This is the upright of a small Cartesian robot, 300 a year: it carries two size 15 rails and a ball screw, on which a saddle of 16 kg, load included, climbs, and is held by its back near the foot. From its lower end, its centre line and its back: the bracket has M6 clearance holes at ±38 mm, 71, 131 and 191 mm up, 6 mm dowels at ±38 mm, 101 mm up, and cable sockets at ±48.5 mm, 15 mm up, that need 14 mm holes; the 530 mm rails stand 76 mm apart, 12 mm out from the back; the screw's two supports, 74 mm wide with their feet 7 mm out, stand at 0 to 30 and 562 to 584 mm. The guide blocks reach ±55 mm, the load adds 51 N m in the rails' plane and 2,160 N of screw thrust, two 3.5 mm cables and four 2 mm leads run along it, and users hang accessories on M3 nuts. A motor 60 mm wide stands on the upper support, its underside 7 mm out, and passes out of the top. Three sensors of 20 x 8 x 4 mm lie 10 mm off the centre line and 9 mm out, at 76.5, 408.5 and 478.5 mm up, on M2 screws. A plate closes each end, on four M3 screws at ±59 mm, 6 and 32 mm out; the upper one comes off to let the nuts into their slots.

A long channel with the same grooves all the way suits an extrusion: 300 bodies of 636 mm use about 190 m a year. I choose 6063, sawn, milled where it must be true, and anodised.

The section is 126 mm wide and 40 mm high, with walls 7 mm thick before milling. The die gives the T-slots for M3 nuts, a lipped groove that holds the two cables, and four dovetail grooves for the leads. A 3 mm recess along the back leaves two lands to bear on the bracket.

Milling adds the rail seats with their inner shoulders and the pockets for the screw supports. It also trues the walls to 1.5 mm from the guide blocks, since extruded walls may lean.

The bracket's screws come from behind, because the rails cover the other side. Six M6 threads go through the 12 mm floor under the rails. One dowel hole is round and the other a slot, so their distance needs no fitting. Two 4 mm dowels take the screw's thrust.

The part in FreeCAD (millimetres):

```python
"""Z body, drawn lying: x runs down the column, with the body's upper end at x = 6 and its lower end at x = 642; y runs across from the centre line and z out from the back."""

import math

import FreeCAD as App
import Part
from FreeCAD import Vector

UP, DOWN, HEAD, TAIL = Vector(0, 0, 1), Vector(0, 0, -1), Vector(-1, 0, 0), Vector(1, 0, 0)
SIDES = (-1, 1)
PITCH = {2: 0.4, 3: 0.5}
CUTTER_R = 3.2  # inside corners of milled outlines
POCKET_R = 6.5  # inside corners of deep pockets
POCKET_Z = 7
FLOOR_Z = 10
SEAT_Z = 12
SHELF_Z = 13.5
RECESS_DEEP = 3  # the band along the underside
WALL_BEVEL = (6, 4)  # across and down, on top of each wall
GROOVE_W, GROOVE_DEEP = 3, 1.2  # clamp groove in each flank
T_MOUTH, T_LIP, T_WIDE, T_DEEP = 3.4, 1.5, 6, 3.8  # T-slot for DIN 562 M3 nuts
DIE_R = 0.4
SEAT_RELIEF = 3  # free width beside each rail
POCKET_PLAY, POCKET_RUN_OUT = 0.1, 7
WALL_PLAY, WALL_RELIEF_Z = 1.5, 14  # the walls of Z and Y are milled true to the rails, this far from blocks and carriage
BLOCK_W = 74
BLOCK_T = 22
FOOT_SCREW_Y = 31
FOOT_SCREW_X = (6, 16)
TAIL_SCREW_X = 7
THRUST_DOWEL_Y = 27  # two dowels lead the screw's thrust into the body
STACK_END = -16
TONGUE_Z = 17
BUFFER_L = 5
FLAG_AT = 25
FLAG_L = 20
FLAG_T = 3
SENSOR_L, SENSOR_W, SENSOR_H, SENSOR_EYE, SENSOR_SCREWS_X = 20, 8, 4, 6.5, (-4, 1)
SENSOR_Y, SENSOR_GAP, HOME_OFFSET = -10, 1, 70
SENSOR_Z = TONGUE_Z - FLAG_T - SENSOR_GAP - SENSOR_H
SENSOR_PLUG = (5, 7, 3.6)
LEAD_CROSSING = 26
LEAD_GROOVES_Y, LEAD_GROOVE = (-2, 2, 6, 10), (1.6, 2.8, 2.5)  # head limit, home, tail limit and brake; mouth, bottom and depth
SNAP_Y, SNAP_Z, SNAP_MOUTH = (47, 54.4), (8, 11.8), 3.2  # lipped groove in the shelf of X and Z, for the module's own cables
SNAP_OPENING_Y = (40.5, 54.8)  # milled away at the groove's ends
INLET_Y = 48.5
INLET_Z = 21
INLET_D = 14

guide_size, guide_pitch, guide_width = 15, 60, 34

length, width, stroke = 648, 126, 380
wall, wall_z = 7, 40
recess, channel = 26, 18  # half widths
groove_z, slot_z = 12.5, 23
head_t, tail_t = 6, 6
plate_screw = (3, 12, 59, (6, 32))  # size, length, half spacing, heights
proud = 12  # of the motor block beyond the head plate
nose = 12  # from the motor face to the stator stack
stack = 42
tail_block_t = 30
rail_y = 38
carriage_l = 132  # over its wings

body_l = length - head_t - tail_t
motor_l = nose + stack - STACK_END
block_at = motor_l - proud
tail_at = length - tail_t - tail_block_t
tail_x = carriage_l / 2
middle = (block_at + BLOCK_T + tail_at) / 2
travel = (block_at + BLOCK_T + BUFFER_L + carriage_l / 2, tail_at - BUFFER_L - tail_x)  # from buffer to buffer
limits = tuple((sum(travel) + s * stroke) / 2 for s in SIDES)
rail_l = tail_at - block_at - BLOCK_T - 2
belly = rail_y + guide_width / 2

COLUMN_SCREWS_Z, COLUMN_DOWEL_Z = (77, 137, 197), 107
DOWEL_L = {4: 8}
SLOT_TRAVEL, SLOT_PLAY = 1, 0.02  # a dowel's room along its slot and across it


def drill(d, out, points, depth):
    """Plain holes. They start at the points, on a face that looks along out."""
    return [Part.makeCylinder(d / 2, depth, p, -out) for p in points]


def tap(size, out, points, depth):
    """Blind threads, with their core holes running on."""
    core = drill(size - PITCH[size], out, points, depth + 2.5 * PITCH[size])
    return core + drill(size, out, points, depth)


def dowel_slot(size, x, y, depth):
    """A slot along y, cut upwards from the back."""
    r, half = (size + SLOT_PLAY) / 2, SLOT_TRAVEL / 2
    a, b = Vector(x + r, y - half, 0), Vector(x + r, y + half, 0)
    c, d = Vector(x - r, y + half, 0), Vector(x - r, y - half, 0)
    outline = Part.Wire([
        Part.LineSegment(a, b).toShape(),
        Part.Arc(b, Vector(x, y + half + r, 0), c).toShape(),
        Part.LineSegment(c, d).toShape(),
        Part.Arc(d, Vector(x, y - half - r, 0), a).toShape()])
    return Part.Face(outline).extrude(UP * depth)


def left_half(half):
    return [(-y, z) for y, z in reversed(half)]


def rectangle(x0, x1, y0, y1, z):
    return [Vector(x0, y0, z), Vector(x1, y0, z), Vector(x1, y1, z), Vector(x0, y1, z)]


def sketch(outline, radius):
    """The face inside an outline, with its corners rounded."""
    arcs = []
    for k, corner in enumerate(outline):
        back = (outline[k - 1] - corner).normalize()
        ahead = (outline[(k + 1) % len(outline)] - corner).normalize()
        half_angle = back.getAngle(ahead) / 2
        inward = (back + ahead).normalize()
        trim = radius / math.tan(half_angle)
        arcs.append((corner + back * trim,
                     corner + inward * (radius / math.sin(half_angle) - radius),
                     corner + ahead * trim))
    edges = []
    for k, arc in enumerate(arcs):
        edges.append(Part.Arc(*arc).toShape())
        edges.append(Part.LineSegment(arc[2], arcs[(k + 1) % len(arcs)][0]).toShape())
    return Part.Face(Part.Wire(edges))


def row(length, pitch, margin):
    """As many evenly spaced places as fit a length, about its middle."""
    count = int((length - 2 * margin) // pitch) + 1
    return [(k - (count - 1) / 2) * pitch for k in range(count)]


def body_outline():
    """The extruded channel: recessed underside, grooved flanks, bevelled walls, a shelf for each rail, and grooves for cables and leads."""
    out, inner = width / 2, width / 2 - wall
    groove = [(out, groove_z - GROOVE_W / 2), (out - GROOVE_DEEP, groove_z - GROOVE_W / 4),
              (out - GROOVE_DEEP, groove_z + GROOVE_W / 4), (out, groove_z + GROOVE_W / 2)]
    lower = [(out, T_MOUTH / 2), (out - T_LIP, T_MOUTH / 2), (out - T_LIP, T_WIDE / 2), (out - T_DEEP, T_WIDE / 2)]
    t_slot = [(y, slot_z - z) for y, z in lower] + [(y, slot_z + z) for y, z in reversed(lower)]
    wall_top = [(out, wall_z - WALL_BEVEL[1]), (out - WALL_BEVEL[0], wall_z), (inner, wall_z)]
    lip = SNAP_Y[0] + SNAP_MOUTH
    snap = [(lip, SHELF_Z), (lip, SNAP_Z[1]), (SNAP_Y[1], SNAP_Z[1]), (SNAP_Y[1], SNAP_Z[0]), (SNAP_Y[0], SNAP_Z[0]), (SNAP_Y[0], SHELF_Z)]
    half = [(recess - RECESS_DEEP, RECESS_DEEP), (recess, 0), (out, 0), *groove, *t_slot, *wall_top,
            (inner, SHELF_Z), *snap, (channel, SHELF_Z), (channel, FLOOR_Z)]
    mouth, bottom, deep = LEAD_GROOVE
    dovetail = [(mouth / 2, FLOOR_Z), (bottom / 2, FLOOR_Z - deep), (-bottom / 2, FLOOR_Z - deep), (-mouth / 2, FLOOR_Z)]
    floor = [(groove_y + y, z) for groove_y in reversed(LEAD_GROOVES_Y) for y, z in dovetail]
    return [Vector(head_t, y, z) for y, z in half + floor + left_half(half)]


def body_pockets():
    """Outlines of the pockets for the blocks, and for the ends of the cable groove; they run out of the body's ends."""
    ends = [(-POCKET_R, block_at + BLOCK_T + POCKET_RUN_OUT), (tail_at - POCKET_RUN_OUT, length + POCKET_R)]
    block = (BLOCK_W + POCKET_PLAY) / 2
    pockets = [rectangle(*end, -block, block, POCKET_Z) for end in ends]
    pockets += [rectangle(*end, *SNAP_OPENING_Y, POCKET_Z) for end in ends]
    return pockets


def rail_seats():
    """(y0, y1) of the two rail seats; each rail bears on the inner shoulder."""
    return [sorted((s * (rail_y - guide_size / 2), s * (rail_y + guide_size / 2 + SEAT_RELIEF))) for s in SIDES]


def wall_relief():
    half = belly + WALL_PLAY
    return rectangle(travel[0] - carriage_l / 2 - POCKET_RUN_OUT, travel[1] + tail_x + POCKET_RUN_OUT, -half, half, WALL_RELIEF_Z)


def sensor_stations():
    """Head limit, home and tail limit: the flag's edge reaches a limit sensor's eye 1 mm beyond the stroke."""
    first = limits[0] + FLAG_AT - FLAG_L / 2 - 1 - SENSOR_EYE
    return first, first + HOME_OFFSET, limits[1] + FLAG_AT + FLAG_L / 2 + 1 - SENSOR_EYE


def sensor_seats():
    """Each seat reaches across to the groove of its sensor's lead."""
    behind, ahead = SENSOR_L / 2 + SENSOR_PLUG[0] + LEAD_CROSSING, SENSOR_L / 2 + CUTTER_R
    return [rectangle(x - behind, x + ahead, SENSOR_Y - SENSOR_W / 2 - 1, y, SENSOR_Z) for x, y in zip(sensor_stations(), LEAD_GROOVES_Y)]


def plate_screw_points(x):
    _, _, y, heights = plate_screw
    return [Vector(x, s * y, z) for s in SIDES for z in heights]


def body_holes():
    size, screw_l = plate_screw[:2]
    feet = [block_at + x for x in FOOT_SCREW_X] + [tail_at + TAIL_SCREW_X]
    dowel_x = length - COLUMN_DOWEL_Z
    holes = []
    # rails
    holes += drill(4, UP, [Vector(middle + x, s * rail_y, SEAT_Z) for s in SIDES for x in row(rail_l, guide_pitch, 10)], SEAT_Z)
    # bearing blocks
    holes += drill(4, UP, [Vector(x, s * FOOT_SCREW_Y, POCKET_Z) for x in feet for s in SIDES], POCKET_Z)
    # thrust dowels: blind holes for half of a dowel, which so can't walk out
    holes += drill(4, UP, [Vector(block_at + BLOCK_T / 2, s * THRUST_DOWEL_Y, POCKET_Z) for s in SIDES], DOWEL_L[4] / 2)
    # sensors
    holes += tap(2, UP, [Vector(x + dx, SENSOR_Y, SENSOR_Z) for x in sensor_stations() for dx in SENSOR_SCREWS_X], 3.8)
    # head plate
    holes += tap(size, HEAD, plate_screw_points(head_t), screw_l - size / 2)
    # tail plate
    holes += tap(size, TAIL, plate_screw_points(length - tail_t), screw_l - size / 2)
    # back plate: one dowel locates in a reamed hole, the other clocks in a slot, which takes up the error in their distance
    holes += drill(6, DOWN, [Vector(length - z, s * rail_y, 0) for s in SIDES for z in COLUMN_SCREWS_Z], SHELF_Z)
    holes += drill(6, DOWN, [Vector(dowel_x, -rail_y, 0)], SEAT_Z)
    holes.append(dowel_slot(6, dowel_x, rail_y, SEAT_Z))
    # cables
    holes += drill(INLET_D, DOWN, [Vector(length - INLET_Z, s * INLET_Y, 0) for s in SIDES], SHELF_Z)
    return holes


body = sketch(body_outline(), DIE_R).extrude(TAIL * body_l)
for y0, y1 in rail_seats():
    body = body.cut(Part.makeBox(length, y1 - y0, SHELF_Z, Vector(0, y0, SEAT_Z)))
for pocket in body_pockets():
    body = body.cut(sketch(pocket, POCKET_R).extrude(UP * SHELF_Z))
for seat in sensor_seats():
    body = body.cut(sketch(seat, CUTTER_R).extrude(UP * SHELF_Z))
body = body.cut(sketch(wall_relief(), POCKET_R).extrude(UP * wall_z))
body = body.cut(body_holes())

result = body.removeSplitter()
Part.show(result)
```
